A standard-size servo hangs in its frame by this cover, which also holds the upper ends of the gear axes; 20,000 are needed a year, for dusty outdoor use. Heights are from its seam with the gear deck, y from the case's centre: the frame's face is at z 1, with an opening of 41 × 20.6 mm and screws on 48 × 10 mm in 4.5 mm holes; the deck is 40.3 × 20.2 mm with a lip of 38.76 × 18.66 mm, 0.8 mm high, whose crush ribs centre the cover; a 10 × 2.5 mm bearing at y -9.6, z 9.4, takes 206 N, with a rubber ring for an 8.8 mm opening above it; 4 × 2.1 mm bushes sit at y 1.2 and 10.8, z 7.85. Inside turn wheels of 16.5 mm at y -9.6 up to z 4.7, and 14.9 mm at y 1.2 up to z 7.5. A 2 mm pin, 5.7 mm off the output axis and reaching z 7.1, must be stopped at ±95° against 172 N, and four 2 mm thread-forming screws at (±7.6, ±17.65) reach z 6. A label of 16.1 × 11.6 × 0.2 mm is glued on top at y 6.6.

The cover joins the frame's load to the bearing's, so ears, bearing seat and bush seats are one moulding in PA6-GF30.

Walls are 1.3 mm; the roof is 1 mm, and where it is raised 1.3 mm, or 1.1 mm under the label. The body is 40.3 × 20.2 mm, which leaves 0.7 and 0.4 mm in the frame's opening. Ears 2.5 mm thick span 54 mm. A 1.3 mm rib on each runs up to the body, where bending is greatest.

The bearing is pressed into a 9.96 mm seat from inside, against a 1.3 mm ledge round the 8.8 mm opening. Only the middle of the roof is raised, where the bearing and bush seats need height. The bushes' 6 mm bosses are tied to each other and to the bearing seat by a 1 mm web.

Two shoulders 2.6 mm wide run from the bearing seat towards the outer wall and stop the pin at ±95°. They begin at z 5.3, clear of the wheel below, and meet the pin's top 1.8 mm.

Screws form their own thread in 1.6 mm holes in the solid corners, which they enter by 5.2 mm.

The model, in build123d:

```python
"""Top cover. z = 0 is its seam with the gear deck; names that end in _Z are heights above the servo's base, 24 mm lower."""

from collections import namedtuple
from math import copysign, radians, tan
from build123d import *

LENGTH, WIDTH, HEIGHT = 40.3, 20.2, 37.2
CORNER_R = 1
DECK_Z = 20
COVER_Z = 24
SEAM = 0.1
DRAFT, INNER_DRAFT = 1, 0.6
WALL, INNER_R = 1.3, 0.4
LEAD_IN = 0.3
SCREW_X, SCREW_Y = 7.6, 17.65
SCREW_CLEAR_D, SCREW_PILOT_D, SCREW_LENGTH, TIP_ROOM = 2.15, 1.6, 28, 0.7
POST_R = 2
OUTPUT_Y = -9.6
MIDDLE_Y = OUTPUT_Y + 10.8
MOTOR_Y = MIDDLE_Y + 9.6
TRAVEL = 95  # degrees to each side of neutral
SHOULDER_Z, HOUSING_Z, BOSS_Z = 33, 36.3, 36.9
HOUSING_W, HOUSING_END_Y, HOUSING_SLOPE = 14.2, 15.7, 14
BOSS_D, RING_D, OPENING_D = 14.6, 11.2, 8.8
EDGE_R, BLEND_R, SLOT_R = 0.4, 0.7, 0.2
TAB_Z, TAB_T, TAB_SPAN, TAB_W, TAB_R = 25, 2.5, 54, 19.8, 2
MOUNT_X, MOUNT_Y, MOUNT_D, MOUNT_SLOT = 10, 48, 4.5, 2.5  # standard servo mounting pattern, 48 x 10
RIB_W, RIB_H, RIB_FLAT, RIB_NOSE = 1.3, 2.8, 1.3, 0.2
LABEL_W, LABEL_L, LABEL_R, LABEL_Y, LABEL_T = 11.6, 16.1, 0.8, 6.6, 0.2
LABEL_GAP = 0.2
CEILING_Z, HOUSING_CEILING_Z, HOUSING_ROOM_Y = 32, 35, -5.1
LIP_W = 0.65
LIP_H = 0.8
BUSH_BOSS_D, BUSH_PROUD, WEB_W = 6, 0.3, 1
STOP_RIB_Z, STOP_RIB_W = 29.3, 2.6  # bears the stop pin's 172 N at stall
HEAD_Z = 2
Gear = namedtuple("Gear", "teeth module shift backlash")
SHIFT = 0.4
BACKLASH = 0.03
FINE_BACKLASH = 0.02
PINION_1 = Gear(13, 0.3, SHIFT, BACKLASH)
PINION_3 = Gear(14, 0.4, SHIFT, FINE_BACKLASH)
FACE_1, FACE_2, FACE_3, OUTPUT_FACE = 1.2, 1.5, 2.3, 3.5
PROUD = 0.1  # a pinion's end stands out of its wheel as a thrust face
GEAR_GAP, END_PLAY = 0.5, 0.25  # between wheels that overlap, and along each axis
SHIM_T = 0.2
Pinion = namedtuple("Pinion", "gear face stub_d stub_h pilot_d")
STEM_1 = Pinion(PINION_1, FACE_2 + 2 * GEAR_GAP - SHIM_T, 4.1, FACE_1 + PROUD, 3.45)
STEM_3 = Pinion(PINION_3, OUTPUT_FACE + GEAR_GAP, 5.9, FACE_3 + PROUD, 5.2)
PIN_D = 2
STOP_PIN_SPRING = 0.08
BUSH_D, COVER_BUSH_H, DECK_BUSH_H = 4, 2.1, 1.4
BUSH_PRESS = 0.04
GEAR_1_Z = DECK_Z + DECK_BUSH_H
SHIM_Z = GEAR_1_Z + STEM_1.stub_h + STEM_1.face
GEAR_3_Z = SHIM_Z + SHIM_T
COVER_BUSH_Z = GEAR_3_Z + STEM_3.face + STEM_3.stub_h + END_PLAY
Bearing = namedtuple("Bearing", "bore outside width")
UPPER_BEARING = Bearing(6, 10, 2.5)
UPPER_BEARING_Z = 33.4
SEAT_PRESS = 0.04
UPPER_SEAT_D = UPPER_BEARING.outside - SEAT_PRESS
ON_FLOOR = (Align.CENTER, Align.CENTER, Align.MIN)
CORNERS = [(sx * SCREW_X, sy * SCREW_Y) for sy in (-1, 1) for sx in (-1, 1)]


def level(z):
    return Plane.XY.offset(z)


def edges_at(part, z):
    return part.edges().filter_by(lambda e: abs(e.bounding_box().min.Z - z) < 1e-3 and abs(e.bounding_box().max.Z - z) < 1e-3)


def corner_blocks(reach):
    """Four blocks that fill the case's corners, each to a radius round its screw."""
    with BuildSketch(mode=Mode.PRIVATE) as blocks:
        with GridLocations(2 * (SCREW_X + reach), 2 * (SCREW_Y + reach), 2, 2):
            RectangleRounded(4 * reach, 4 * reach, reach)
    return blocks.sketch


def at_walls(vertices, side=WALL):
    return [v for v in vertices if abs(v.X) > WIDTH / 2 - side - 0.01 or abs(v.Y) > LENGTH / 2 - WALL - 0.01]


def gear_room(depth, side=WALL):
    """The room inside the walls, between the four screw posts, from z = 0 up or down."""
    with BuildPart(mode=Mode.PRIVATE) as room:
        with BuildSketch():
            Rectangle(WIDTH - 2 * side, LENGTH - 2 * WALL)
            add(corner_blocks(POST_R), mode=Mode.SUBTRACT)
        extrude(amount=depth)
        draft(room.faces() - room.faces().filter_by(Plane.XY), Plane.XY, copysign(INNER_DRAFT, depth))
        fillet([edge for edge in room.edges() - edges_at(room, 0) if edge in edges_at(room, depth) or at_walls(edge.vertices(), side)], INNER_R)
    return room.part


at = lambda z: level(z - COVER_Z)
lean = lambda z: (z - SHOULDER_Z) * tan(radians(HOUSING_SLOPE))
tab_top, rib_top = TAB_Z + TAB_T, TAB_Z + TAB_T + RIB_H
with BuildPart() as cover:
    # Body
    with BuildSketch(at(TAB_Z)) as plan:
        RectangleRounded(WIDTH, LENGTH, CORNER_R)
    extrude(plan.sketch, SHOULDER_Z - TAB_Z, taper=DRAFT)
    extrude(plan.sketch, COVER_Z + SEAM - TAB_Z)
    fillet(edges_at(cover, SHOULDER_Z - COVER_Z), EDGE_R)
    # Raised gear housing and output boss
    with BuildSketch(at(SHOULDER_Z)):
        with Locations((0, OUTPUT_Y)):
            RectangleRounded(HOUSING_W + 2 * lean(HOUSING_Z), HOUSING_END_Y - OUTPUT_Y + lean(HOUSING_Z), CORNER_R + lean(HOUSING_Z), align=(Align.CENTER, Align.MIN))
    extrude(amount=HOUSING_Z - SHOULDER_Z, taper=HOUSING_SLOPE)
    fillet(edges_at(cover, HOUSING_Z - COVER_Z), EDGE_R / 2)
    with Locations((0, OUTPUT_Y, SHOULDER_Z - COVER_Z)):
        Cone(BOSS_D / 2 + lean(BOSS_Z), BOSS_D / 2, BOSS_Z - SHOULDER_Z, align=ON_FLOOR, rotation=(0, 0, -90))
        Cylinder(RING_D / 2, HEIGHT - SHOULDER_Z, align=ON_FLOOR)
    shoulder = cover.faces().filter_by(Plane.XY).sort_by(Axis.Z)[1]
    fillet(shoulder.inner_wires()[0].edges(), BLEND_R)
    fillet(edges_at(cover, BOSS_Z - COVER_Z).sort_by(SortBy.RADIUS)[-1], EDGE_R / 2)
    fillet(edges_at(cover, HEIGHT - COVER_Z), EDGE_R / 2)
    with BuildSketch(at(HOUSING_Z)):
        with Locations((0, LABEL_Y)):
            RectangleRounded(LABEL_W + 2 * LABEL_GAP, LABEL_L + 2 * LABEL_GAP, LABEL_R + LABEL_GAP)
    extrude(amount=-LABEL_T, mode=Mode.SUBTRACT)
    # Mounting tabs with slotted holes and ribs
    with BuildSketch(at(TAB_Z)) as tabs:
        RectangleRounded(TAB_W, TAB_SPAN, TAB_R)
        with GridLocations(MOUNT_X, MOUNT_Y, 2, 2):
            Circle(MOUNT_D / 2, mode=Mode.SUBTRACT)
        with GridLocations(MOUNT_X, TAB_SPAN, 2, 2):
            Rectangle(MOUNT_SLOT, TAB_SPAN - MOUNT_Y, mode=Mode.SUBTRACT)
        fillet([v for v in tabs.vertices() if abs(abs(abs(v.X) - MOUNT_X / 2) - MOUNT_SLOT / 2) < 1e-3], SLOT_R)
    extrude(amount=TAB_T)
    with BuildSketch(Plane.YZ):
        half = [(TAB_SPAN / 2, tab_top), (TAB_SPAN / 2, tab_top + RIB_NOSE), (LENGTH / 2 + RIB_FLAT, rib_top)]
        Polygon(*[(y, z - COVER_Z) for y, z in half], *[(-y, z - COVER_Z) for y, z in half[::-1]], align=None)
    extrude(amount=RIB_W / 2, both=True)
    # Room for the gears, with the rebate for the deck's lip
    with BuildSketch(at(COVER_Z)):
        RectangleRounded(WIDTH - 2 * (WALL - LIP_W), LENGTH - 2 * (WALL - LIP_W), CORNER_R / 2)
    extrude(amount=LIP_H, mode=Mode.SUBTRACT)
    add(at(COVER_Z + LIP_H) * gear_room(CEILING_Z - COVER_Z - LIP_H), mode=Mode.SUBTRACT)
    with BuildSketch(at(CEILING_Z)):
        with Locations((0, HOUSING_ROOM_Y)):
            RectangleRounded(HOUSING_W - WALL / 2, HOUSING_END_Y - HOUSING_ROOM_Y - WALL / 4, CORNER_R + INNER_R, align=(Align.CENTER, Align.MIN))
    extrude(amount=HOUSING_CEILING_Z - CEILING_Z, taper=HOUSING_SLOPE, mode=Mode.SUBTRACT)
    fillet(edges_at(cover, HOUSING_CEILING_Z - COVER_Z), INNER_R)
    # Bearing seat
    seat_r, seat_top = UPPER_SEAT_D / 2, UPPER_BEARING_Z + UPPER_BEARING.width
    with BuildSketch(at(CEILING_Z)):
        with Locations((0, OUTPUT_Y)):
            Circle(seat_r + WALL)
    extrude(amount=HOUSING_CEILING_Z - CEILING_Z, taper=-DRAFT)
    with BuildSketch(Plane.XZ.offset(-OUTPUT_Y)):
        bore = [(0, CEILING_Z), (seat_r + LEAD_IN, CEILING_Z), (seat_r, UPPER_BEARING_Z), (seat_r, seat_top), (OPENING_D / 2, seat_top), (OPENING_D / 2, HEIGHT), (0, HEIGHT)]
        Polygon(*[(r, z - COVER_Z) for r, z in bore], align=None)
    revolve(axis=Axis((0, OUTPUT_Y, 0), (0, 0, 1)), mode=Mode.SUBTRACT)
    # Bosses for the pin bushes, tied by a web
    with BuildSketch(at(HOUSING_CEILING_Z)):
        with Locations((0, MIDDLE_Y), (0, MOTOR_Y)):
            Circle(BUSH_BOSS_D / 2)
        web_y = OUTPUT_Y + seat_r + WALL / 2
        with Locations((0, web_y)):
            Rectangle(WEB_W, HOUSING_END_Y - web_y, align=(Align.CENTER, Align.MIN))
    extrude(amount=COVER_BUSH_Z + BUSH_PROUD - HOUSING_CEILING_Z)
    with Locations(*[(0, y, COVER_BUSH_Z - COVER_Z) for y in (MIDDLE_Y, MOTOR_Y)]):
        Cylinder((BUSH_D - BUSH_PRESS) / 2, COVER_BUSH_H, align=ON_FLOOR, mode=Mode.SUBTRACT)
    # Shoulders that the stop pin meets
    for side in (-1, 1):
        with BuildSketch(at(STOP_RIB_Z)) as rib:
            with Locations(Pos(0, OUTPUT_Y) * Rot(0, 0, side * TRAVEL)):
                with Locations((side * (PIN_D + STOP_PIN_SPRING + STOP_RIB_W) / 2, -seat_r)):
                    Rectangle(STOP_RIB_W, WIDTH / 2 - WALL / 2 - seat_r, align=(Align.CENTER, Align.MAX))
        extrude(amount=UPPER_BEARING_Z - STOP_RIB_Z - WALL / 2)
    # Pilot holes for the case screws
    with Locations(*[(x, y, LIP_H) for x, y in CORNERS]):
        depth = HEAD_Z + SCREW_LENGTH + TIP_ROOM - COVER_Z - LIP_H
        Cone(SCREW_PILOT_D / 2 + 0.02, SCREW_PILOT_D / 2 - 0.04, depth, align=ON_FLOOR, mode=Mode.SUBTRACT)
        Cone(SCREW_CLEAR_D / 2, SCREW_PILOT_D / 2, LEAD_IN, align=ON_FLOOR, mode=Mode.SUBTRACT)

result = cover.part
```
